- Keeps dust and hair out of the bearing of a floor robot's side brush, where the shaft comes down through the underside.
- Datum: the flat underside round the shaft, 40 mm across, with a 10.2 mm hole in its middle.
- In the hole stands the bearing's sleeve, 10 mm across; it ends 0.2 mm above the flat face.
- The shaft is 6.3 mm thick here and turns at 160 rpm.
- Below, the brush hub's centre, 8.4 mm across, turns with the shaft. Its top lies 1.2 mm under the flat face and can rise by 0.3 mm. The hub's outer rim starts at 18 mm diameter.
- Drag must stay small beside the drive's 0.025 N m.
- Two per robot, 200,000 a year.

This seal needs to stop fluff, not pressure, and must hardly brake the brush. Felt does that: it catches fibres and runs dry against plastic.

The ring is 1 mm thick. That leaves 0.2 mm to the brush hub while the brush hangs free. When the floor pushes the brush up by its 0.3 mm, the hub touches the felt and lifts it by only 0.1 mm, so the drag stays small. The bore is 6.8 mm, a quarter of a millimetre clear of the shaft all round.

At 16 mm outside, the washer covers the 10.2 mm hole with 2.9 mm of land for adhesive, and it stays inside the hub's rim. It is cut from sheet with a steel-rule die, which suits a flat ring and costs little.

The model, in build123d:

```python
"""Felt washer. z = 0 is its lower face, toward the brush hub; the upper face is glued to the flat underside."""

import math
from build123d import *

DRAFT = 0.6
BRUSH_JOURNAL = 6.6
FELT = (16, BRUSH_JOURNAL + 0.2, 1)  # outside, bore, thickness


def discs(d, *spots):
    with BuildSketch() as sketch:
        with Locations(*(spots or [(0, 0)])):
            Circle(d / 2)
    return sketch.sketch


def ring(d, bore, *spots):
    return discs(d, *spots) - discs(bore, *spots)


def prism(outlines, z0, z1, taper=DRAFT, on=Plane.XY):
    """Outlines at z0, extruded to z1 and drafted so that they shrink on the way."""
    base, solids = on.offset(z0), []
    for outline in outlines if isinstance(outlines, list) else [outlines]:
        for face in outline.faces():
            with BuildPart() as tool:
                extrude(base * face, z1 - z0, dir=on.z_dir)
                if taper:
                    draft([f for f in tool.faces() if abs(f.normal_at().dot(on.z_dir)) < 0.01], base, taper * math.copysign(1, z1 - z0))
            solids.append(tool.solid())
    return solids


def pad(outlines, z0, z1, taper=DRAFT, on=Plane.XY):
    add(prism(outlines, z0, z1, taper, on))


with BuildPart() as part:
    pad(ring(*FELT[:2]), 0, FELT[2], 0)

result = part.part
```
